- 40,000 a year, two per pool cleaner; both sides use the same piece.
- It joins the lid to the body's brow. It is pinned to the lid on the bench, then screwed down from below.
- Datum: the middle of the hinge in x; y rearward from the hinge line; z up from the brow.
- Hinge line at z 7. The pin is a grooved stainless pin, 3 × 20 mm, and must be removable.
- The lid brings two lugs, 4 mm wide, at x ±4.35, swinging through 100°.
- Brow: 3 mm thick, holes at (±13, 5) for 2.9 × 9.5 screws.
- It also closes the nose beside a strip on the body, which is 1.7 thick and 11.5 high, with its front face at y −2.6. That strip ends 24.75 from the hinge's middle.
- Load: about 480 N, up and slightly forward, when the open lid is forced. Sun and pool water.

Because the screws come from below, the bracket needs threads but no screw access from above. That lets one ASA moulding be both hinge and visible nose strip.

- Three lugs straddle the lid's two. The slots between them are 4.7 mm wide, so the lid's lugs run free. At 480 N the pin bears on about 3 × 10 mm of plastic, roughly 16 MPa on average and 21 MPa in the middle lug, which takes half the load.
- The pin bore enters from one side and ends at a shoulder. A 2 mm hole beyond the shoulder lets a drift knock the pin out again.
- Bosses 9.5 mm high stand over the brow's holes. Each screw enters its boss by 6.5 mm, but over 2 mm of that is its point, so only about 4 mm is full thread. The load acts 5 mm ahead of the screws and the foot's heel lies only 4 mm behind them, so the foot pries: each screw carries about 500 N when the lid is forced. Pull-out is to be tested.
- Small webs tie the bosses to the outer lugs, so their load does not have to bend the 2.2 mm foot. The middle lug stands on the foot alone: its half of the load, 240 N, bends the foot across the slots at about 28 MPa, which ASA bears.
- The bracket's own strip is 49 mm long, leaves 0.25 mm to its neighbour and stands 1 mm ahead of it.

CAD program (FreeCAD, mm):

```python
"""Hinge bracket. It is pinned to the lid on the bench, then screwed onto the brow from below. Origin: the middle of its hinge in x, the robot's own y = 0, at the floor."""

import math
import FreeCAD as App
import Part
from FreeCAD import Vector

SIDES = (1, -1)
DRAFT = 1
PILOT = {2.9: 2.3, 3.5: 2.8, 4.2: 3.3}  # cored holes for thread-forming screws
BOSS = {2.9: 5.8, 3.5: 7, 4.2: 8.4}

BROW_Z = 142
SENSOR_Y = -171
HINGE_AT = (-176, 149)
HINGE_PIN = (3, 20)
LUG = 3.8
LUG_PITCH = 4.35
FASCIA = (1.7, 11.5)
FASCIA_Y = -179.6
BRACKET_LENGTH, BRACKET_SCREWS = 49, [(s * 13, SENSOR_Y) for s in SIDES]
PIN_X = 2 * LUG_PITCH + LUG / 2 - HINGE_PIN[1]


def oblong(x0, x1, y0, y1, z):
    return Part.makePolygon([Vector(x0, y0, z), Vector(x1, y0, z), Vector(x1, y1, z), Vector(x0, y1, z), Vector(x0, y0, z)])


def centred(width, depth, at=(0, 0)):
    """The limits x0, x1, y0, y1 of an oblong round a point."""
    return at[0] - width / 2, at[0] + width / 2, at[1] - depth / 2, at[1] + depth / 2


def lean(height, draft=DRAFT):
    return abs(height) * math.tan(math.radians(draft))


def drafted(limits, z0, z1, draft=DRAFT):
    """The oblong at z0, extruded to z1 and narrowing by the draft."""
    x0, x1, y0, y1 = limits
    d = lean(z1 - z0, draft)
    return Part.makeLoft([oblong(x0, x1, y0, y1, z0), oblong(x0 + d, x1 - d, y0 + d, y1 - d, z1)], True, True)


def rod(d, z0, z1, draft, at):
    """A round of diameter d at its tip z1, growing toward z0 by the draft."""
    return Part.makeCone(d / 2 + lean(z1 - z0, draft), d / 2, z1 - z0, Vector(*at, z0))


def pilot(screw, mouth, bottom, at):
    """The cored hole of a thread-forming screw, with its lead-in."""
    r, way = PILOT[screw] / 2, 0.4
    lead_in = Part.makeCone(r + 0.4, r, way, Vector(*at, mouth))
    core = Part.makeCone(r, r - lean(bottom - mouth, 0.6), bottom - mouth - way, Vector(*at, mouth + way))
    return lead_in.fuse(core)


def hinge_lug(x, z_root):
    """A lug round the hinge line, drafted from its root."""
    y, z = HINGE_AT
    top = z + 3.8
    corners = [(y - 4, z_root), (y + 4, z_root), (y + 3.75, top), (y - 3.75, top), (y - 4, z_root)]
    nose = Part.Face(Part.makePolygon([Vector(x - LUG, *c) for c in corners])).extrude(Vector(2 * LUG, 0, 0))
    nose = nose.makeFillet(3.6, [e for e in nose.Edges if e.CenterOfMass.z > top - 0.01 and e.BoundBox.XLength > LUG])
    return nose.common(drafted(centred(LUG + 0.2, 14, at=(x, y)), z_root, z + 5, 0.6))


def fascia(length, front=FASCIA_Y):
    thick, height = FASCIA
    return drafted((-length / 2, length / 2, front, front + thick), BROW_Z, BROW_Z + height, 0.6)


def pin_bore():
    """The hole of a hinge pin, from the right: a lead-in, a shoulder to stop on, and a way for the drift that takes it out."""
    r, mouth = HINGE_PIN[0] / 2, PIN_X + HINGE_PIN[1]
    along = Vector(1, 0, 0)
    drift = Part.makeCylinder(r - 0.5, 2, Vector(PIN_X - 2, *HINGE_AT), along)
    pin = Part.makeCylinder(r, HINGE_PIN[1] - 0.5, Vector(PIN_X, *HINGE_AT), along)
    lead_in = Part.makeCone(r, r + 0.2, 0.4, Vector(mouth - 0.5, *HINGE_AT), along)
    entry = Part.makeCylinder(r + 0.2, 1.1, Vector(mouth - 0.1, *HINGE_AT), along)
    return drift.multiFuse([pin, lead_in, entry])


z, foot = BROW_Z, BROW_Z + 2.2
bracket = fascia(BRACKET_LENGTH)

# a foot with three lugs and two bosses, and the slots in which the lid's lugs swing
behind_front = Part.makeBox(40, -(FASCIA_Y + 0.3), 160 - z, Vector(-20, FASCIA_Y + 0.3, z))
lugs = [hinge_lug(2 * k * LUG_PITCH, z).common(behind_front) for k in (-1, 0, 1)]
bracket = bracket.multiFuse([drafted((-17, 17, FASCIA_Y + 0.5, SENSOR_Y + 4), z, foot), *lugs]).removeSplitter()

for s in SIDES:
    bracket = bracket.cut(drafted(centred(LUG + 0.9, 12, at=(s * LUG_PITCH, HINGE_AT[0])), foot, z + 15, -0.6))
bracket = bracket.cut(pin_bore()).removeSplitter()

bosses = [rod(BOSS[2.9], z, z + 9.5, DRAFT, at) for at in BRACKET_SCREWS]
ribs = [drafted(centred(5, 2.4, at=(s * (2 * LUG_PITCH + 1), SENSOR_Y - 1.4)), z, z + 8.5) for s in SIDES]
bracket = bracket.multiFuse(bosses + ribs).removeSplitter()

for at in BRACKET_SCREWS:
    bracket = bracket.cut(pilot(2.9, z, z + 7.8, at))

result = bracket.removeSplitter()
Part.show(result)
```
